The tracker's laser beam leaves through a lens of 35 mm focal length, and it has to leave parallel. Design the mount that holds this lens and lets a technician focus it. The lens is 15 mm across and 4 mm thick at the rim, its front bulges by 1 mm, and the beam needs 13 mm clear. The mount goes into the front of an anodised aluminium block, in a bore threaded M20 x 1, 10 mm deep, on the beam's axis. The lens's rear face belongs 6.6 mm behind the block's front, with 0.5 mm of adjustment each way. Focusing is done from the front on an open bench, with the laser lit. Afterwards a circuit board is fitted 0.5 mm before the block, so nothing may stand out, and the setting must hold for years of carrying about. 500 a year.

Focusing means moving the lens along the beam in small steps, and the block's thread does that: one turn is 1 mm. So the mount is a threaded ring, M20 x 1 and 7 mm long. It is turned from brass, which runs smoothly in anodised aluminium.

The lens drops into a 15.04 mm pocket from the front and is bonded on a lip 1 mm thick. The lip covers 1 mm of the rim and leaves the 13 mm that the beam needs. The pocket is 6 mm deep, so the lens's bulge ends 1 mm below the ring's front and a tool that rests on the ring can't scratch it.

A slot across the front, 1.5 mm wide and 0.8 deep, takes that tool. It has to be a tube, 18.5 mm outside and 15 inside, with two lugs: a plain blade would stand in the beam, and a narrow one could drop onto the lens. In focus the ring lies 0.6 mm inside the block's face, so it can come out by the 0.5 mm asked for and still not reach the board. Lacquer on the thread then locks it.

CAD program (build123d, mm):

```python
"""Objective cell. z points along the beam; z = 0 is the ring's rear face, 7.6 mm behind the block's front when in focus. It is turned by its slots until the beam leaves parallel, and locked with lacquer."""

from build123d import *

SLIP = 0.04  # play of the lens in its pocket, on the diameter
OBJECTIVE_D = 15
CELL_THREAD = 20
CELL_L = 7
CELL_LIP = 1
RING_SLOT = (1.5, 0.8)
LENS_RIM = 1
UP = (Align.CENTER, Align.CENTER, Align.MIN)
DOWN = (Align.CENTER, Align.CENTER, Align.MAX)


def at_z(z, way=1):
    """A level face that looks up or down; its x is the piece's."""
    return Plane((0, 0, z), (1, 0, 0), (0, 0, way))


def on(face, points):
    """Places on a plane, or in a frame."""
    frame = face.location if isinstance(face, Plane) else face
    return [frame * Pos(*p) for p in points]


def drill(face, points, d, depth):
    with Locations(*on(face, points)):
        Cylinder(d / 2, depth, align=DOWN, mode=Mode.SUBTRACT)


def make_round(d, length, edge=0.2):
    with BuildPart() as rod:
        Cylinder(d / 2, length, align=UP)
        chamfer(rod.edges().filter_by(GeomType.CIRCLE), edge)
    return rod.part


with BuildPart() as cell:
    add(make_round(CELL_THREAD, CELL_L, 0.5))
    Hole(OBJECTIVE_D / 2 - LENS_RIM)
    drill(at_z(CELL_L), [(0, 0)], OBJECTIVE_D + SLIP, CELL_L - CELL_LIP)
    with Locations((0, 0, CELL_L)):
        Box(CELL_THREAD, *RING_SLOT, align=DOWN, mode=Mode.SUBTRACT)

result = cell.part
```
